A drone's inner left wing is closed from below, between the boom and the outer joint, by one skin panel.

Datum: the leading edge at the boom fitting's outboard edge. Sizes in mm.
- The wing joint lies 336 outboard. The panel fits between the two with a small gap.
- Lower surface of a section 14% thick with 4% camber. Chord 374 inboard, 330 at the joint; the leading edge sweeps back 2.2°, the trailing edge forward 5.3°.
- The upper skin meets it along the nose, at the height of the chord line, and along the trailing edge.
- Inside it lies on fittings at both ends, one rib, and a foam sheet 5 thick that covers most of the chord. Along the nose it is bonded to a foam profile wrapped in glass tape, and behind the sheet to a foam wedge that ties it to the upper skin.
- A latch pocket at the joint, 149 aft of the datum, must stay open: 22 wide, 26 long inboard.
- Air load up to 1 kPa; sun, rain, -20 to 40 °C.
- Low mass matters more than dent resistance. 60 a year.

The foam behind the skin keeps it from buckling, so the skin itself can be thin: ASA, 0.8 mm, vacuum-formed, trimmed on a router and painted. ASA stands sunlight, and the panel weighs only about 0.1 kg.

The lower surface is a shallow tray without undercuts, because the panel ends at the chord line on the nose. It comes straight off its mould. There it stops 0.075 short, which with the upper skin's share leaves a bond line of 0.15.

Both ends are cut 0.3 short of the neighbouring edges, which makes the panel 335.4 long. The router also cuts the latch notch, 22 wide with rounded corners, and trims the trailing edge to its sweep. No holes are needed: everything is bonded.

CAD program (CadQuery, mm):

```python
"""Left mid bottom skin.

Placed as in the aircraft: x outboard from its centre plane, y aft from its nose, z up. The brief's datum lies at (674, 551, 416).
"""

import cadquery as cq

WING_WALL = 0.8
SPLIT = 0.15 / 2  # half of the bond line between two rims, which the trimming leaves a little proud
HALF_SPAN, ROOT_X, JOINT_X, WING_Z = 1957, 155, 1010, 416
ROOT_LE, ROOT_TE, LE_SWEEP, TE_SWEEP = 531, 974, 0.0385, -0.0935
WING_THICK, WING_CAMBER, WING_EDGE = 0.14, 0.04, 1.0  # half of the trailing edge is one skin
JOINT_LATCH = 700
BOOM_X = 648
SADDLE_HALF = 26
LATCH_POCKET = (22, -26, 46)


def foil_point(t, lead, chord, thick, camber, edge, wall=0):
    """y, z at t: -1 is the trailing edge below, 0 the nose, 1 the trailing edge above."""
    def on(t):
        u, r = t * t, abs(t)
        half = 5 * thick * chord * (0.2969 * r - 0.126 * u - 0.3516 * u ** 2 + 0.2843 * u ** 3 - 0.1036 * u ** 4) + edge * u
        z = camber * chord * u * (1 - u) * (1 - 0.625 * u) / 0.18 + (half if t > 0 else -half)
        return cq.Vector(lead + u * chord, z, 0)
    way = (on(t + 0.001) - on(t - 0.001)).normalized()
    p = on(t) + cq.Vector(way.y, -way.x, 0) * wall
    return p.x, p.y


def leading(x):
    return ROOT_LE + LE_SWEEP * (x - ROOT_X)


def trailing(x):
    return ROOT_TE + TE_SWEEP * (x - ROOT_X)


def wing_point(x, t, wall=0):
    y, z = foil_point(t, leading(x), trailing(x) - leading(x), WING_THICK, WING_CAMBER, WING_EDGE, wall)
    return y, WING_Z + z


def section(x):
    """A closed section between two rows of points."""
    outer, inner = [[wing_point(x, -k / 13.9, wall) for k in range(-1, 15)] for wall in (0, WING_WALL)]
    steps = list(range(len(outer)))
    return (
        cq.Workplane("YZ", origin=(x, 0, 0))
        .spline(outer, parameters=steps)
        .lineTo(*inner[-1])
        .spline(inner[::-1], parameters=steps)
        .close()
        .val()
    )


x0, x1 = BOOM_X + SADDLE_HALF + 0.3, JOINT_X - 0.3

skin = cq.Workplane(obj=cq.Solid.makeLoft([section(x0), section(x1)], True))

# the half of the wing below the bond line
below = cq.Workplane("XY", origin=(0, 400, WING_Z - 80)).box(HALF_SPAN, 700, 80 - SPLIT, centered=False)

# What the router takes off a wing skin, seen from above.
trailing_cut = (
    cq.Workplane("XY", origin=(0, 0, 380))
    .polyline([
        (x0 - 20, trailing(x0 - 20)),
        (x1 + 20, trailing(x1 + 20)),
        (x1 + 20, ROOT_TE + 60),
        (x0 - 20, ROOT_TE + 60),
    ])
    .close()
    .extrude(100)
)
latch_cut = (
    cq.Workplane("XY", origin=(JOINT_X, JOINT_LATCH, 380))
    .center((LATCH_POCKET[1] + LATCH_POCKET[2]) / 2, 0)
    .rect(LATCH_POCKET[2] - LATCH_POCKET[1], LATCH_POCKET[0])
    .extrude(100)
    .edges("|Z")
    .fillet(6.5)
)

result = skin.intersect(below).cut(trailing_cut).cut(latch_cut)
```
